This is the upright side member of a palm-sized two-wheeled robot, and it ties the frame to the rear drive; 200 are needed a year, for indoor use. With x rearward and z up from the floor under the front axle, it meets a 22.8 x 12.4 mm servo standing on end (output at x 100, z 30, 6 mm above its lower end; 2 mm screws at z 21.4 and 49.4), a cross plate at x 52.3 to 56.3 with tabs at z 21 to 28 and 40 to 52, a footrest at z 32 to 36 ending at x 52.3, and a deck falling 5 degrees rearward, its mid-plane at x 56.6, z 73.3 where its own notch begins, all 4 mm thick. It also carries a circuit board on M3 screws at (85.5, 85) and (70.1, 41), passes a 7.4 x 5.8 mm plug at (68.6, 62.9), holds a 2.5 mm cable tie near (66, 27), and takes the servo's 0.14 N m stall torque.

Everything this part meets crosses one plane or rests on it, so a flat plate does the job. I laser-cut it from 4 mm plywood, which needs no tool for 200 a year and holds small tapping screws.

The deck and footrest slide in from the front, so their slots open at the front edge; the deck's is about 10 mm deep and slopes with it. The cross plate's tabs get closed mortises. All have 0.1 mm of play a side for glue, and the open mouths a 0.5 mm lead-in.

The servo's window is open at the rear, because the case ends only 0.4 mm short of the plate's edge. Its screws bite into 1.4 mm pilots 28 mm apart, and at stall each carries 140/28 = 5 N.

The board gets 3.2 mm holes, the plug a 12.5 x 8 mm window, 2.5 mm clear at each end, and the cable tie a 4 x 3 mm hole. The top edge runs on rearward as a tail that carries nothing.

The model, in CadQuery:

```python
"""Main plate, lying on the side that carries servo and board: y here is the brief's z."""

import cadquery as cq

WHEEL_R = 30
WHEELBASE = 100
RAKE = 5  # the steering axis runs through the front tyre's contact point
PLY = 4  # set to the measured sheet: every slot follows it
PLAY = 0.1  # a side, in every slot and mortise
LEAD_IN = 0.5  # on the mouths of slots and the ends of tabs
SERVO_L, SERVO_W = 22.8, 12.4
SERVO_NOSE = 6  # from the output to the nearer end
SERVO_MID = SERVO_L / 2 - SERVO_NOSE
EAR_PITCH = 28
WINDOW_PLAY = 0.2
EAR_HOLES = [SERVO_MID - EAR_PITCH / 2, SERVO_MID + EAR_PITCH / 2]
EAR_PILOT = 1.4
DECK_TOP = 80
DECK_LOW = DECK_TOP - PLY
MAIN_JOINT_U = 50
MAIN_MOUTH_U = 40
MAIN_FRONT, MAIN_LOW, MAIN_TOP = 46.5, 16.5, 90.5
CROSS_FRONT = 52.3
CROSS_LOW = 21
CROSS_REAR = CROSS_FRONT + PLY
LOW_TAB, HIGH_TAB = (CROSS_LOW, 28), (40, 52)
REST_LOW = 32
REST_TOP = REST_LOW + PLY
TIE_HOLE = (4, 3)
HANK_TIE_X, HANK_TIE_Z = 66, 26
BOARD_CORNER = (90.5, 89)
BOARD_HOLE_D = 3.2  # M3
BOARD_HOLES = [(5, -4), (20.4, -48)]
CELL_SOCKET = (21.9, -26.6)
RAKED_2D = cq.Location((0, 0, 0), (0, 0, 1), -RAKE)


def raked(u, w):
    """x and z of a point of the raked frame."""
    return (RAKED_2D * cq.Location((u, w, 0))).toTuple()[0][:2]


def on_board(x, y):
    """x and z of a point of the board."""
    return BOARD_CORNER[0] - x, BOARD_CORNER[1] + y


def patch(x0, x1, y0, y1):
    """A block between limits, as thick as the plate."""
    return (
        cq.Workplane("XY")
        .moveTo((x0 + x1) / 2, (y0 + y1) / 2)
        .rect(abs(x1 - x0), abs(y1 - y0))
        .extrude(PLY)
    )


def mortise(x0, x1, y0, y1):
    """The room for a tab between these limits, with its play."""
    return patch(x0 - PLAY, x1 + PLAY, y0 - PLAY, y1 + PLAY)


def upright_edges(plate, *corners):
    """The upright edges of the plate that lie nearest to these points."""
    edges = plate.edges("|Z")
    return plate.newObject(
        [edges.edges(cq.selectors.NearestToPointSelector((x, y, PLY / 2))).val() for x, y in corners]
    )


def lead_in(plate, *corners):
    """Chamfers the corners of the plate that lie nearest to these points."""
    return upright_edges(plate, *corners).chamfer(LEAD_IN)


rear = WHEELBASE + 6.6
part = (
    cq.Workplane("XY")
    .polyline([
        (MAIN_FRONT, 21), (51, MAIN_LOW), (rear, MAIN_LOW), (rear, 53.5), (97, 63),
        (97, 67), (120.5, MAIN_TOP), (58.5, MAIN_TOP), (MAIN_FRONT, 78.5),
    ])
    .close()
    .extrude(PLY)
)
part = upright_edges(part, (rear, MAIN_LOW), (120.5, MAIN_TOP)).fillet(2)

part = part.cut(patch(30, MAIN_JOINT_U, DECK_LOW - PLAY, DECK_TOP + PLAY).val().moved(RAKED_2D))
part = part.cut(patch(MAIN_FRONT - 1, CROSS_FRONT, REST_LOW - PLAY, REST_TOP + PLAY))
for low, high in (LOW_TAB, HIGH_TAB):
    part = part.cut(mortise(CROSS_FRONT, CROSS_REAR, low, high))

# the drive servo's window, open to the rear
part = part.cut(
    patch(
        WHEELBASE - SERVO_W / 2 - WINDOW_PLAY,
        rear + 1,
        WHEEL_R - SERVO_NOSE - WINDOW_PLAY,
        WHEEL_R - SERVO_NOSE + SERVO_L + WINDOW_PLAY,
    )
)
part = (
    part.pushPoints([(WHEELBASE, WHEEL_R + s) for s in EAR_HOLES])
    .circle(EAR_PILOT / 2)
    .cutThruAll()
    .pushPoints([on_board(*hole) for hole in BOARD_HOLES])
    .circle(BOARD_HOLE_D / 2)
    .cutThruAll()
)

# the cell's plug reaches the board here
socket = (
    cq.Workplane("XY")
    .moveTo(*on_board(*CELL_SOCKET))
    .rect(12.5, 8)
    .extrude(PLY)
    .edges("|Z")
    .fillet(1)
)
part = part.cut(socket)
part = (
    part.pushPoints([(HANK_TIE_X, HANK_TIE_Z + TIE_HOLE[1] / 2)])
    .rect(*TIE_HOLE)
    .cutThruAll()
)

result = lead_in(
    part,
    (MAIN_FRONT, REST_LOW),
    (MAIN_FRONT, REST_TOP),
    raked(MAIN_MOUTH_U, DECK_LOW),
    raked(MAIN_MOUTH_U, DECK_TOP),
)
```
